- Carries one motor of a quadcopter. Distances are from the aircraft's centre along the arm.
- Motor and two-bladed propeller: 0.125 kg on an axis at 360 mm, 20 N of thrust. They turn at 55 Hz in hover and 85 Hz at most; the arm mustn't ring there.
- The root lies between two plates 18 mm apart, on M3 studs in 6 mm bushes at 62, 105 and 140 mm.
- A leg's 7.95 mm spigot enters from below at 203 mm and brings up to 20 N m.
- The motor sits on top. Its M3 threads are 9.5 mm either side of the axis, its shaft ends 1.2 mm below its base, and its wires enter through an 8 mm bush 16.5 mm inboard. A 15.6 mm wide backing plate goes under the screws.
- The wires start beside the root, at 126 mm, on the left or the right by corner, in a grommet for a 10 mm hole. Further out, no wire may lie outside the arm.
- A lamp lens with a 15.6 mm square plug closes the outer end.
- 600 a year.

Wires inside, flat seats above and below, and stiffness in bending and twist all point to a square tube. The plates set 18 mm. With 1 mm walls the bore is 16 mm, which takes backing and lens.

From the last stud to the motor is 220 mm. There the tube gives 64 N/mm, and with 0.135 kg at the end, a share of its own mass included, it rings at about 110 Hz if firmly held, above the rotor's 85. But two blades pass the arm 110 times a second in hover, right on that figure, and up to 170 times at full speed, so with two blades the arm can ring in steady flight. No sensible tube within the brief cures that. Walls of 1.5 mm give about 125 Hz, which the blades meet at 62 turns a second, and they shut out the 15.6 mm backing and lens plug. Steel gives about 177 Hz if firmly held, which a slightly softer root brings back below 170, and it adds 108 g an arm. A softer arm, between 85 and 110 Hz, lies within 13% of one or the other. The cure is a propeller with three blades, at a little more current. As the brief names two, that choice is put to the lead engineer, and no arm should be made before it is settled. The arm's shape is the same for both. Even if the three-bladed one hovers at only 50 Hz, its blades pass 150 times a second, while the arm, with about 15 g more at its end, rings at 104 Hz. An arm on its frame must still be rung, as a softer root brings it down toward 85. Stress under thrust is only 16 MPa at the last stud's holes. Aluminium 6061 does this at a low price: sawn to 323.5 mm, then drilled in one jig.

The spigot's seat is reamed to 8 mm through both walls, so they share its bending as a couple. Motor screws go in from inside: 3.2 mm holes above, and 6.5 mm holes below that pass head and key. The 10 mm wire entry is in both sides, so one arm fits all four corners. An 8 mm side hole at 318 mm lets a hook draw the leads along.

The model, in build123d, draws only the arm:

```python
"""Arm. x = 0 is the motor's axis, 360 mm from the aircraft's centre, and +x points outward; z = 0 is the tube's middle, and the motor sits on the +z side."""

from build123d import *

UP = (Align.CENTER, Align.CENTER, Align.MIN)
DOWN = (Align.CENTER, Align.CENTER, Align.MAX)
M3_HOLE = 3.2
BUSH_HOLE = 6.1
MOTOR_R = 360
LEG_R = 203
ARM, ARM_WALL, ARM_CORNER = 18, 1, 1
ARM_FROM, ARM_TO = 56, 379.5
ARM_STUDS = (62, 105, 140)
ENTRY_R = 126  # the wires enter the arm's side here, through a grommet
SERVICE_R, SERVICE_D = 318, 8  # side hole, through which the leads are hooked along
MOTOR_SCREWS = (-9.5, 9.5)  # the long pair of the 16 x 19 motor cross
SHAFT_HOLE, KEY_HOLE, WIRE_AT = 8, 6.5, -16.5
WIRE_HOLE = 8.1
GROMMET_HOLE = 10
SPIGOT_SEAT = 8
SEAT_TOP = [(WIRE_AT, WIRE_HOLE), (0, SHAFT_HOLE), *[(x, M3_HOLE) for x in MOTOR_SCREWS]]
SEAT_BOTTOM = [(x, KEY_HOLE) for x in MOTOR_SCREWS]
ARM_HOLES = [(r - MOTOR_R, BUSH_HOLE) for r in ARM_STUDS] + [(LEG_R - MOTOR_R, SPIGOT_SEAT)]  # through both walls

with BuildPart() as arm:
    with BuildSketch(Plane.YZ.offset(ARM_FROM - MOTOR_R)):
        RectangleRounded(ARM, ARM, ARM_CORNER)
        Rectangle(ARM - 2 * ARM_WALL, ARM - 2 * ARM_WALL, mode=Mode.SUBTRACT)
    extrude(amount=ARM_TO - ARM_FROM)
    for row, way in ((SEAT_TOP + ARM_HOLES, UP), (SEAT_BOTTOM + ARM_HOLES, DOWN)):
        for x, d in row:
            with Locations((x, 0)):
                Cylinder(d / 2, ARM, align=way, mode=Mode.SUBTRACT)
    with Locations(Location((SERVICE_R - MOTOR_R, 0, 0), (-90, 0, 0))):
        Cylinder(SERVICE_D / 2, ARM, align=UP, mode=Mode.SUBTRACT)
    with Locations(Location((ENTRY_R - MOTOR_R, 0, 0), (-90, 0, 0))):  # in both sides, so that one arm fits all four places
        Cylinder(GROMMET_HOLE / 2, 2 * ARM, mode=Mode.SUBTRACT)

result = arm.part
```
